- Protects the port face of a clean gas valve from assembly until it is fitted, and is then thrown away.
- Datum: the valve's mounting face, heights upward.
- The flange is 28.5 mm square with 1.5 mm corners, and 6.2 mm thick.
- Two metal gaskets, 7.8 mm across, sit at the centre and 7.75 mm to one side. They stand out to -0.95 and must not be touched.
- Above the flange is a 21.6 mm neck; nothing wider comes below 22 mm.
- It must stay on in a bag and in transit, and come off by hand without tools.
- No loose particles. 6,000 a year, at very low cost.

A throw-away cap that snaps on must be one soft moulding, so it is LDPE, with 1.3 mm walls that bend without cracking.

- **Fit:** 28.6 mm square inside, 0.1 mm over the flange.
- **Ledge:** the flange rests on a rim about 1.3 mm wide. Inside it the floor is sunk 1.95 mm, which leaves 1 mm under the gaskets. The floor is 2 mm thick, as it spans 26 mm: at 0.85 mm, and with 0.3 mm under the gaskets, a finger pressing with about 1 N bends it onto them. At 2 mm it is (2 / 0.85)³ = 13 times as stiff, so a 20 N push bends it by 20 x 0.3 / 13, or about 0.5 mm.
- **Ears:** two opposite sides rise to 9.1 mm above the mounting face, the rest only to 6.7. Each ear is 11 mm wide at its top and free to bend.
- **Barbs:** they reach 0.5 mm over the flange's edge. Their undersides slope, so a firm pull spreads the ears and the cap comes off.

The walls lean outward by 0.5 degrees for the mould. The barbs are small enough to strip off the core as the ears bend, so the tool needs no moving cores.

The part in CadQuery (millimetres):

```python
"""Shipping cap. z = 0 is its underside; the valve's mounting face rests at CAP_LEDGE_Z."""

from math import radians, tan
import cadquery as cq

EDGE = 0.3
DRAFT = 0.5
FLANGE, FLANGE_H, FLANGE_R = 28.5, 6.2, 1.5
CAP_W, CAP_H, CAP_WALL, CAP_EDGE = 31.2, 10.65, 1.3, 1
CAP_FLOOR, CAP_LEDGE_Z, CAP_RECESS = 2, 3.95, 26  # a ledge keeps the floor off port face and gaskets, even when pressed
EAR_L, EAR_TOP, EAR_SLOPE = 11, 13.05, 1.5
BARB, BARB_GAP, BARB_ANGLE = 0.5, 0.1, 50


def drafted(width, radius, z, height, angle=DRAFT):
    """A rounded square raised along z, its walls leaning in by the angle, or out if it is negative."""
    outline = cq.Sketch().rect(width, width).vertices().fillet(radius)
    return cq.Workplane("XY", origin=(0, 0, z)).placeSketch(outline).extrude(height, taper=angle)


inside, barb_z, tip = CAP_W - 2 * CAP_WALL, CAP_LEDGE_Z + FLANGE_H + BARB_GAP, FLANGE / 2 - BARB

cap = drafted(CAP_W, FLANGE_R, 0, EAR_TOP, -DRAFT).faces("<Z").edges().fillet(CAP_EDGE)
room = drafted(inside, CAP_EDGE / 2, CAP_LEDGE_Z, EAR_TOP, -DRAFT)
recess = (
    drafted(CAP_RECESS, FLANGE_R, CAP_FLOOR, CAP_LEDGE_Z, -DRAFT)
    .faces("<Z").edges().fillet(CAP_EDGE / 2)
)
cap = cap.cut(room).cut(recess)

# The rim is cut down to leave an ear on each side
rim = (
    cq.Workplane("YZ")
    .polyline([(EAR_L / 2, EAR_TOP), (EAR_L / 2 + EAR_SLOPE, CAP_H), (CAP_W, CAP_H), (CAP_W, EAR_TOP)])
    .close()
    .extrude(CAP_W, both=True)
    .mirror("XZ", union=True)
)
cap = cap.cut(rim)

# Barbs on the ears snap over the flange, and slope below so that the cap pulls off
root, rise = (inside + CAP_WALL) / 2, BARB / tan(radians(BARB_ANGLE))
barbs = (
    cq.Workplane("XZ")
    .polyline([(tip, barb_z + rise), (tip + 2 * BARB, barb_z - rise), (root, EAR_TOP), (tip, barb_z + rise + EDGE)])
    .close()
    .extrude(EAR_L / 2 - EDGE, both=True)
    .mirror("YZ", union=True)
)

result = cap.union(barbs)
```
